Fixed vane rings in a turbomolecular pump are stacked with spacers between them. This spacer stands where thin vane rings give way to thicker ones. Heights are from the top of the vane sheet below.

- Below: two half-discs, 108.4 mm across, in a ring with a 109.6 mm step. The step's top is 0.1 mm below the datum and its foot 1.7 mm below.
- Above: two half-discs, 108.4 mm across and 0.8 mm thick, with their underside at 8.5 mm. They need locating sideways.
- The next spacer's skirt has a 110.3 mm bore, reaches down to 7.5 mm and must be centred.
- Inside: a blade row, 104 mm across, turns at 60,000 rpm from 3.5 to 7.5 mm up.
- Outside: a 112 mm casing bore. Gas caught between casing and stack must escape inward.
- Clamping force 8 kN. The spacer should help to stop fragments of a broken rotor.
- One a pump, 1,000 a year.

The 8.5 mm between its two seats sets the gap between vanes and blades, so steps and seats are turned together from 6061-T6. The bore is 105.4 mm, 0.7 mm clear of the blade tips, and the outside is 111.9 mm to slide into the casing. That leaves a 3.25 mm wall to help catch fragments.

A skirt reaches 1.5 mm down and centres on the step below with 0.05 mm of play all round. On top, a recess 108.6 mm across and 0.4 mm deep locates the half-discs. Their 0.8 mm sheet stands proud of it, so the next spacer clamps the sheet itself. The contact is a band 1.5 mm wide, loaded to 8,000 / (π × (54.2² − 52.7²)) = 16 MPa.

The upper step is 110.2 mm across, against 109.6 mm below. A spacer made for the smaller step won't go over it, which prevents that mix-up in assembly.

One 3 mm hole through the wall empties the space behind the stack.

The part in build123d (millimetres):

```python
"""Vented spacer."""

from collections import namedtuple
from itertools import accumulate
from math import cos, radians, sin
from build123d import *

PLAY = 0.05
FINE_EDGE = 0.3
COVER_H = 18
BASE_H = 56
PURGE_D = 3
STACK_R = 56
Row = namedtuple("Row", "height root count angle")
ROWS = [Row(3, 40, 30, 20)] * 5 + [Row(4, 36, 24, 25), Row(5, 22, 20, 30), Row(6, 22, 24, 40)]
TIP_R = 52
BLADE_GAP = 1
DRUM_H = 38
Stator = namedtuple("Stator", "height bore root vanes angle sheet web step")  # vanes in one half; step: of the ring under it
LOWER_STATOR, LOWER_STATORS = Stator(3, 37, 39.5, 18, 20, 0.5, 1.2, 54.8), 5
UPPER_STATOR, UPPER_STATORS = Stator(7.5, 23, 25, 12, 35, 0.8, 1.5, 55.1), 2  # no lower spacer goes over this step
SPACER_BORE_R, STATOR_R, STATOR_SEAT, NEST, NEST_PLAY = 52.7, 54.3, 0.4, 1, 0.2
STATORS = [LOWER_STATOR] * LOWER_STATORS + [UPPER_STATOR] * UPPER_STATORS
ROW_Z = list(accumulate((row.height + stator.height + 2 * BLADE_GAP for row, stator in zip(ROWS, STATORS)), initial=DRUM_H))
BASE_Z = COVER_H
MIDDLE_Z = BASE_Z + BASE_H
ROTOR_Z = MIDDLE_Z + 4
STATOR_Z = [ROTOR_Z + z + row.height + BLADE_GAP for z, row in zip(ROW_Z, ROWS[:-1])]


def polar(r, angle, z=0):
    return (r * cos(radians(angle)), r * sin(radians(angle)), z)


def side(r, angle, z):
    """A place on the wall: its z points outward and its y up."""
    return Plane(polar(r, angle, z), x_dir=polar(1, angle + 90), z_dir=polar(1, angle)).location


CUT = Mode.SUBTRACT


def revolved(*points, mode=Mode.ADD):
    with BuildSketch(Plane.XZ) as profile:
        Polygon(*points, align=None)
    revolve(profile.sketch, Axis.Z, mode=mode)


def ring(inner, outer, low, high, mode=Mode.ADD):
    revolved((inner, low), (outer, low), (outer, high), (inner, high), mode=mode)


def circles(body, *places):
    """The round edges at these (radius, height)."""
    return [e for e in body.edges().filter_by(GeomType.CIRCLE)
            if any(abs(e.radius - r) + (e.arc_center - (0, 0, z)).length < 1e-4 for r, z in places)]


def holes(mouths, d, depth, above=0):
    with Locations(*[mouth * Pos(0, 0, (above - depth) / 2) for mouth in mouths]):
        Cylinder(d / 2, depth + above, mode=CUT)


def spacer_height(level):
    return STATOR_Z[level + 1] - STATOR_Z[level] - STATORS[level].sheet


def stator_seat(body, stator, z):
    """A recess that locates the two halves, and round it the step that centres the next ring."""
    shoulder = z - NEST - NEST_PLAY
    ring(0, STATOR_R, z, z + STATOR_SEAT, CUT)
    ring(stator.step, STACK_R, shoulder, z + STATOR_SEAT, CUT)
    chamfer(circles(body, (stator.step, z + STATOR_SEAT), (STACK_R - PLAY, shoulder)), FINE_EDGE)


SPACER_VENT = side(STACK_R, 90, spacer_height(LOWER_STATORS - 1) / 2)  # empties the room behind the stack
level = LOWER_STATORS - 1
vents = [SPACER_VENT]

height, skirt, nest = spacer_height(level), -STATORS[level].sheet - NEST, STATORS[level].step + PLAY
with BuildPart() as body:
    ring(SPACER_BORE_R, STACK_R - PLAY, skirt, height + STATOR_SEAT)
    ring(0, nest, skirt, 0, CUT)
    chamfer(circles(body, (nest, skirt)), FINE_EDGE)
    stator_seat(body, STATORS[level + 1], height)
    if vents:
        holes(vents, PURGE_D, STACK_R - TIP_R)

result = body.part
```
